- A cover for the encoder on the back of a motor, watertight to IP55, which also carries the encoder cable's outlet. It comes off for service.
- Datum: the bracket's rear face and the shaft's axis; y up, distances rearward.
- Bracket: M3 threads at (±19.2, ±19.2), for screws with 5.8 mm washers.
- Inside: a board of 21 mm radius, with ears to 22.4 mm at 90°, 210° and 330°, its back at 16.1 mm. A loop of thin cores behind it reaches 31.5 mm.
- Cable outlet on top: a separate cover and seal on a flat 29.6 mm above the axis, with M2.5 screws 7.5 mm either side of the middle, 25.5 mm from the bracket. Seven 0.9 mm cores pass down between them. These screws are undone in service.
- Room: 46 mm rearward, 50 mm from the axis each way.
- About 92 °C. 12,000 a year.

A closed shell with a cable platform is a moulding, here in glass-filled PBT with 2 mm walls, except in the platform.

The barrel is 51 mm across and the cap 34.2 mm long, which leaves 0.7 mm behind the loop of cores. Four flutes in the barrel make room for the M3 screws, so the plate stays at 60 mm square.

Under the plate a 1 mm recess takes a foam gasket of 1.5 mm. The rim and a stop round each screw meet the bracket, so the foam is squeezed by a third however hard the screws are driven.

A ridge on top leads the cores up to a well in the platform. One slide forms platform, well and screw holes. The cover's screws must come out repeatedly, so they run into steel square nuts. These are pushed into slots from the back and held by crush ribs.

Under a roof of one height, low enough to pass below the nuts, the platform would be solid ahead of the well and nearly 6 mm thick, so it could sink under the cover's seal and hold voids. So the ridge rises to 28 mm above the axis, and the room inside it is 2 mm higher as far as 21 mm from the bracket. That runs 0.5 mm into the well, since a room that ended level with the well's front would leave a skin of 0.1 mm, and it stops 1.9 mm short of the nuts' slots.

That leaves up to 4 mm of platform there, still twice the walls, so the first mouldings are to be sawn through to look for voids. It also leaves 2.7 mm of gasket above the room. The gasket's designer is asked to raise the top of its opening by 2 mm, to 26 mm above the axis.

The part in CadQuery (millimetres):

```python
"""Encoder cap."""

import math
import cadquery as cq

SQUARE = 100
AXIS_HEIGHT = SQUARE / 2
FRONT_SEAM_Z = -11.5
FRAME_LENGTH = 65
REAR_SEAM_Z = FRONT_SEAM_Z - FRAME_LENGTH
BRACKET_THICK = 7
BACK_Z = REAR_SEAM_Z - BRACKET_THICK
PLATE, PLATE_T, PLATE_NOTCH, PLATE_NOTCH_R, PLATE_CORNER_R = 60, 4, 9.6, 4.5, 1.5
CAP_LENGTH, CAP_R, CAP_WALL, CAP_EDGE_R, CAP_BLEND = 34.2, 25.5, 2, 0.8, 0.6
FLUTE_AT, FLUTE_R, FLUTE_BLEND = 29.6, 6, 4
RIDGE_WIDE, RIDGE_TOP, RIDGE_BLEND = 23, 28, 1.5
ROOM_TOP, ROOM_STEP = 24, 21  # the roof under the nuts; ahead of the step the room is higher, and fills the ridge
LEDGE_WIDE, LEDGE_TOP, LEDGE_R, LEDGE_SHORT = 26.6, 23, 1, 3.5  # a step along each side of the ridge, which ends short of the back
DECK_TOP, DECK_FRONT, DECK_R = 29.6, 12.3, 10  # the platform of the outlet cover
CAP_SCREW_AT = 19.2
CAP_HOLE = 3.4
GASKET_ROOM = 1
GASKET_RIM = 1.2
GASKET_STOP_D = 5.2
NUT, NUT_T, NUT_SLOT, NUT_SLOT_TOP = 5, 1.6, (5.1, 2.2), 26.9
NUT_RIB_R, NUT_TIGHT = 0.5, 0.1  # crush ribs beside and under the nut keep it at the slot's end
WELL = (5, 10)
WELL_R = 1.5
DRAFT = 1
ENCODER_COVER = dict(at=(-109, 0, AXIS_HEIGHT + DECK_TOP), screw=7.5)
COVER_HOLE = 2.9


def polar(radius, degrees):
    return radius * math.cos(math.radians(degrees)), radius * math.sin(math.radians(degrees))


def turned(point, degrees):
    cos, sin = polar(1, degrees)
    return point[0] * cos - point[1] * sin, point[0] * sin + point[1] * cos


CAP_SCREWS = [turned((CAP_SCREW_AT, CAP_SCREW_AT), 90 * k) for k in range(4)]


def cross_corners(width, notch, outer_r, inner_r):
    """Corners (x, y, radius) of a square with a recess in each corner, counterclockwise."""
    far, near = width / 2, width / 2 - notch
    quarter = [((far, near), outer_r), ((near, near), inner_r), ((near, far), outer_r)]
    return [(*turned(point, 90 * k), radius) for k in range(4) for point, radius in quarter]


PLATE_CORNERS = cross_corners(PLATE, PLATE_NOTCH, PLATE_CORNER_R, PLATE_NOTCH_R)


def rounded_outline(corners):
    points = [cq.Vector(x, y, 0) for x, y, _ in corners]
    outline = cq.Face.makeFromWires(cq.Wire.makePolygon(points, close=True))
    for x, y, radius in corners:
        corner = min(outline.Vertices(), key=lambda v: math.hypot(v.X - x, v.Y - y))
        outline = outline.fillet2D(radius, [corner])
    return outline


def rounded_rectangle(width, height, radius, at):
    outline = cq.Face.makePlane(height, width, (at[0], at[1], 0))
    return outline.fillet2D(radius, outline.Vertices())


def disc(radius, at=(0, 0)):
    return cq.Face.makeFromWires(cq.Wire.makeCircle(radius, cq.Vector(at[0], at[1], 0), cq.Vector(0, 0, 1)))


def drafted(plane, outline, length, draft=DRAFT):
    """A prism that stands on the plane and narrows by the draft angle."""
    near = outline.outerWire()
    inset = abs(length) * math.tan(math.radians(draft))
    far = near.offset2D(-inset, "intersection")[0].moved(cq.Location((0, 0, length)))
    return cq.Workplane(obj=cq.Solid.makeLoft([near, far]).moved(cq.Location(plane)))


def facing_back(z):
    """A plane across the axis, with y up, whose normal points rearward."""
    return cq.Plane(origin=(0, 0, z), xDir=(-1, 0, 0), normal=(0, 0, -1))


def cap_section(wall, top):
    """The fluted barrel and the ridge on it, at the plate."""
    flutes = [disc(FLUTE_R + wall, polar(FLUTE_AT, 45 + 90 * k)) for k in range(4)]
    section = disc(CAP_R - wall).cut(*flutes).Faces()[0]
    section = section.fillet2D(FLUTE_BLEND - wall, [v for v in section.Vertices() if abs(v.X) > 1 and abs(v.Y) > 1])
    ridge = cq.Face.makePlane(top, RIDGE_WIDE - 2 * wall, (0, top / 2, 0))
    section = section.fuse(ridge).clean().Faces()[0]
    corners = [v for v in section.Vertices() if v.Y > 0 and abs(abs(v.X) - RIDGE_WIDE / 2 + wall) < 0.01]
    return section.fillet2D(RIDGE_BLEND - wall / 4, corners)


def gasket_room():
    """The recess under the cap's plate, which leaves a rim and a stop round each screw."""
    outline = rounded_outline(cross_corners(PLATE - 2 * GASKET_RIM, PLATE_NOTCH, PLATE_CORNER_R, PLATE_NOTCH_R + GASKET_RIM))
    recess = cq.Workplane(obj=cq.Solid.extrudeLinear(outline, cq.Vector(0, 0, -GASKET_ROOM)))
    stops = cq.Workplane("XY").pushPoints(CAP_SCREWS).circle(GASKET_STOP_D / 2).extrude(-GASKET_ROOM)
    return recess.cut(stops)


OUTLET_Z = ENCODER_COVER["at"][0] - BACK_Z
NUT_PLACES = [(side * ENCODER_COVER["screw"], OUTLET_Z) for side in (-1, 1)]  # x and z on the cap


def cap_room():
    room = drafted(cq.Plane.XY(), cap_section(CAP_WALL, ROOM_TOP), CAP_WALL - CAP_LENGTH)
    # the higher room thins the platform, and runs into the well so that no skin is left between them
    higher = rounded_rectangle(
        RIDGE_WIDE - 2.5 * CAP_WALL, RIDGE_TOP / 2, RIDGE_BLEND - CAP_WALL / 4, (0, RIDGE_TOP - CAP_WALL - RIDGE_TOP / 4))
    room = room.union(drafted(facing_back(0), higher, ROOM_STEP))
    return room.union(gasket_room())


def on_top(y):
    """A level plane on the cap; its y runs rearward."""
    return cq.Plane(origin=(0, y, 0), xDir=(1, 0, 0), normal=(0, 1, 0))


def deck_holes():
    """The cable's well and the screw holes."""
    well = drafted(on_top(DECK_TOP), rounded_rectangle(*WELL, WELL_R, (0, -OUTLET_Z)), ROOM_TOP - DECK_TOP - CAP_WALL)
    screws = (
        cq.Workplane(on_top(DECK_TOP))
        .pushPoints([(x, -z) for x, z in NUT_PLACES])
        .circle(COVER_HOLE / 2)
        .extrude(NUT_SLOT_TOP - DECK_TOP)
    )
    return well.union(screws)


def cap_deck():
    """The platform of the outlet cover: its sides are those of the ridge, and its front is round."""
    spread = (DECK_TOP - LEDGE_TOP) * math.tan(math.radians(2 * DRAFT))
    deck = drafted(facing_back(-PLATE_T), cq.Face.makePlane(2 * PLATE, RIDGE_WIDE), CAP_LENGTH - PLATE_T)
    plan = rounded_rectangle(RIDGE_WIDE + 2 * spread, PLATE, DECK_R + spread, (0, DECK_FRONT - spread + PLATE / 2))
    return deck.intersect(drafted(on_top(LEDGE_TOP), plan, DECK_TOP - LEDGE_TOP, 2 * DRAFT))


def cap_outside():
    """z = 0 lies on the bracket, and the cap runs rearward from it, toward -z."""
    slot_end = OUTLET_Z + NUT / 2 + 0.1
    cap = drafted(facing_back(0), rounded_outline(PLATE_CORNERS), PLATE_T)
    cap = cap.faces("<Z").edges().fillet(CAP_BLEND)
    cap = cap.union(drafted(facing_back(-PLATE_T), cap_section(0, RIDGE_TOP), CAP_LENGTH - PLATE_T))
    plate_back = cap.faces("|Z").filter(lambda f: abs(f.Center().z + PLATE_T) < 0.01).val()
    cap = cap.newObject(plate_back.innerWires()[0].Edges()).fillet(CAP_BLEND)
    cap = cap.union(cap_deck())
    deck_top = cap.faces("|Y").faces(">Y")
    cap = cap.faces("<Z").add(deck_top).edges().fillet(CAP_EDGE_R)
    ledge = rounded_rectangle(LEDGE_WIDE, LEDGE_TOP / 2, LEDGE_R, (0, LEDGE_TOP * 3 / 4))
    cap = cap.union(drafted(facing_back(-PLATE_T), ledge, CAP_LENGTH - PLATE_T - LEDGE_SHORT))
    cap = cap.cut(deck_holes())
    for x, y in CAP_SCREWS:
        cap = cap.cut(cq.Workplane(obj=cq.Solid.makeCone(
            CAP_HOLE / 2 + 0.05, CAP_HOLE / 2, PLATE_T, cq.Vector(x, y, -PLATE_T), cq.Vector(0, 0, 1))))
    # two slots in the back take the square nuts of the outlet cover
    for x, z in NUT_PLACES:
        slot = cq.Face.makePlane(NUT_SLOT[1], NUT_SLOT[0], (x, NUT_SLOT_TOP - NUT_SLOT[1] / 2, 0))
        cap = cap.cut(drafted(cq.Plane.XY(origin=(0, 0, slot_end)), slot, -CAP_LENGTH / 2, -0.5))
    off = NUT_RIB_R - NUT_TIGHT / 2
    for across, down in ((NUT / 2 + off, NUT_T / 2), (NUT / 2 - 0.7, NUT_T + off)):
        ribs = (
            cq.Workplane("XY", origin=(0, 0, slot_end))
            .pushPoints([(x + side * across, NUT_SLOT_TOP - down) for x, z in NUT_PLACES for side in (-1, 1)])
            .circle(NUT_RIB_R)
            .extrude(-NUT)
        )
        cap = cap.union(ribs)
    return cap


result = cap_outside().cut(cap_room())
```
